A palletizing robot stands on a steel column. This part passes the column's load into a welded base frame of 100 mm high steel tubes.

Datum: the column's centre, at the top of the tubes; x runs to the rear.

- It fills the bay between four tubes, whose faces are at x = -160 and 190 and at y = ±160. The tubes' outer corners have a 9 mm radius.
- A 5 mm deck lies on tubes and part together.
- Eight M12 bolts come from below at x = ±65, y = ±37 and ±110, and go through the deck into the column's foot.
- Two M5 screws at x = 170, y = ±90 end 1 mm below the deck.
- Worst tipping moment: 1,000 N m, along x.
- Indoors, painted frame. 200 a year.

The arm's accuracy hangs on this plate, so it is sized for stiffness. It is 25 mm S235, 350 × 320 mm, and is welded to all four tubes. Their rounded corners leave a groove for the weld along its upper edge.

At 1,000 N m the edges carry 1,000 / 0.35 = 2.9 kN. At the rear bolt row, 125 mm in, that bends the plate with 357 N m. Less four holes the section has 27,700 mm³, so the stress is about 13 MPa.

The outline is laser-cut with 8 mm corners. The eight bolt holes are drilled to 13.5 mm, which gives the M12 bolts 1.5 mm of play to find the column's threads after welding. Two 9 mm holes give the M5 screw tips room; without them the screws would bottom on the plate.

The part in build123d (millimetres):

```python
"""Column pad. z = 0 is its underside, 25 mm below the brief's datum; its top lies flush with the tubes."""

from dataclasses import dataclass
from build123d import *

PITCH = {2.5: 0.45, 3: 0.5, 4: 0.7, 5: 0.8, 6: 1, 8: 1.25, 10: 1.5, 12: 1.75, 16: 2, 20: 2.5}
CLEARANCE = {2.5: 2.7, 3: 3.4, 4: 4.5, 5: 5.5, 6: 6.6, 8: 9, 10: 11, 12: 13.5}
POINT = 0.3  # height of a 118 degree drill point, in diameters
DOWN = (0, 0, -1)
BASE_WIDTH = 420
TUBE_W = 50
CROSS_LENGTH = BASE_WIDTH - 2 * TUBE_W
PAD_FRONT, PAD_REAR, PAD_T = -160, 190, 25
COLUMN_BOLTS = [(x, y) for x in (-65, 65) for y in (-110, -37, 37, 110)]
FLOOR_BOLTS = [(x, y) for x in (170, 650) for y in (-90, 90)]


def placed(place, points):
    return [tuple((place * Pos(*p)).position) for p in points]


def heading(place, way):
    return tuple((place * Pos(*way)).position - place.position)


@dataclass
class Holes:
    """Like holes: drilled, tapped or reamed to d and depth, from their mouths along way."""

    name: str
    mouths: list
    way: tuple
    d: float
    depth: float
    kind: str = "drill"
    blind: bool = False
    counterbore: tuple = None
    countersink: float = 0

    @property
    def drill_d(self):
        return round({"drill": self.d, "tap": self.d - PITCH.get(self.d, 0), "ream": self.d - 0.2}[self.kind] + 0.001, 1)

    @property
    def drill_depth(self):
        return self.depth + {"drill": 0, "tap": 2 * PITCH.get(self.d, 0), "ream": 1}[self.kind] * self.blind

    def moved(self, place):
        return Holes(**{**vars(self), "mouths": placed(place, self.mouths), "way": heading(place, self.way)})

    def profile(self):
        r, core = self.d / 2, self.drill_d / 2
        if self.counterbore:
            mouth = [(self.counterbore[0] / 2, 0), (self.counterbore[0] / 2, self.counterbore[1]), (r, self.counterbore[1])]
        else:
            mouth = [(self.countersink / 2, 0), (r, self.countersink / 2 - r)] if self.countersink else [(r, 0)]
        floor = [(core, self.depth), (core, self.drill_depth)] * (self.blind and self.kind != "drill")
        return [(0, 0), *mouth, (r, self.depth), *floor, (0, self.drill_depth + POINT * self.drill_d * self.blind)]


def drill(patterns):
    """Cuts these holes in the part that is being built."""
    for holes in patterns:
        tool = Solid.revolve(Face(Wire.make_polygon([(r, 0, z) for r, z in holes.profile()])), 360, Axis.Z)
        add([Plane(mouth, z_dir=holes.way) * tool for mouth in holes.mouths], mode=Mode.SUBTRACT)


def pad_outline():
    with BuildSketch() as outline:
        with Locations(((PAD_FRONT + PAD_REAR) / 2, 0)):
            RectangleRounded(PAD_REAR - PAD_FRONT, CROSS_LENGTH, 8)
    return outline.sketch


def pad_holes():
    return [Holes("column bolts", [(x, y, PAD_T) for x, y in COLUMN_BOLTS], DOWN, CLEARANCE[12], PAD_T),
            Holes("room for the cabinet's bolts", [(x, y, PAD_T) for x, y in FLOOR_BOLTS if x < PAD_REAR], DOWN, CLEARANCE[8], PAD_T)]


with BuildPart() as pad:
    extrude(pad_outline(), PAD_T)
    drill(pad_holes())

result = pad.part
```
